One end of a moving bridge rests on four guide blocks through this part; its even share is 2 kN, and it has to take 4 kN to allow for the bridge's head over this side. Taking the centre between the blocks, at the level of their tops, as datum, the blocks are centred at x ±80 and y ±89.3 mm; each is 34 mm wide and 61.4 long along y, with four M4 threads, 6 mm deep, on a 26 mm square. The bridge comes down on a flat face and is held by four M8 screws from above at x ±40, y ±80, and its seat has to be parallel to the blocks' tops. Sixty a year go into clean rooms.

Parallel seats matter more than strength here. The part is milled from 6061 plate, 200 x 240 x 40 mm: the top is skimmed first, then the part is screwed down on that face while the block seats are cut. It is anodised black.

A tunnel 120 mm wide and 20 high leaves two feet, each 40 mm wide for the 34 mm blocks, so only two strips have to be true. The roof above is 20 mm thick, which gives the M8 screws two and a half diameters of thread. With 2 kN on each side, 40 mm inside the blocks' centres, it sees about 5 MPa.

Sixteen M4 screws hold the blocks. Their heads are sunk 19.5 mm in 8 mm bores, which keeps the top clear for the bridge and lets 25 mm screws reach 4.5 mm into the blocks' 6 mm threads.

The model, in OpenSCAD:

```openscad
// Saddle.

$fn = 96;

CLEAR_4 = 4.5;
BEAM_W = 200;
RAIL_X = 80;
RUNNER_L = 61.4;
RUNNER_HOLES = 26;
SADDLE_L = 240;
SADDLE_H = 40;
TUNNEL_W = 120;
TUNNEL_H = 20;
SADDLE_SEAT = 20.5;
SADDLE_BORE_D = 8;
BRIDGE_HOLES = [for (x = [-40, 40], y = [-80, 80]) [x, y]];
SADDLE_RUNNERS = [for (i = [-1, 1], j = [-1, 1]) [i * RAIL_X, j * (SADDLE_L - RUNNER_L) / 2]];
SADDLE_SCREWS = [for (p = SADDLE_RUNNERS, i = [-1, 1], j = [-1, 1]) p + [i, j] * RUNNER_HOLES / 2];
eps = 0.01;

module at(points, z = 0) {
    for (p = points)
        translate([p.x, p.y, z])
            children();
}

module saddle() {
    difference() {
        translate([-BEAM_W / 2, -SADDLE_L / 2, 0])
            cube([BEAM_W, SADDLE_L, SADDLE_H]);
        translate([-TUNNEL_W / 2, -SADDLE_L / 2 - eps, -eps])
            cube([TUNNEL_W, SADDLE_L + 2 * eps, TUNNEL_H + eps]);
        at(SADDLE_SCREWS, -eps)
            cylinder(d = CLEAR_4, h = SADDLE_H + 2 * eps);
        at(SADDLE_SCREWS, SADDLE_SEAT)
            cylinder(d = SADDLE_BORE_D, h = SADDLE_H - SADDLE_SEAT + eps);
        at(BRIDGE_HOLES, -eps)
            cylinder(d = 8, h = SADDLE_H + 2 * eps);
    }
}

saddle();
```
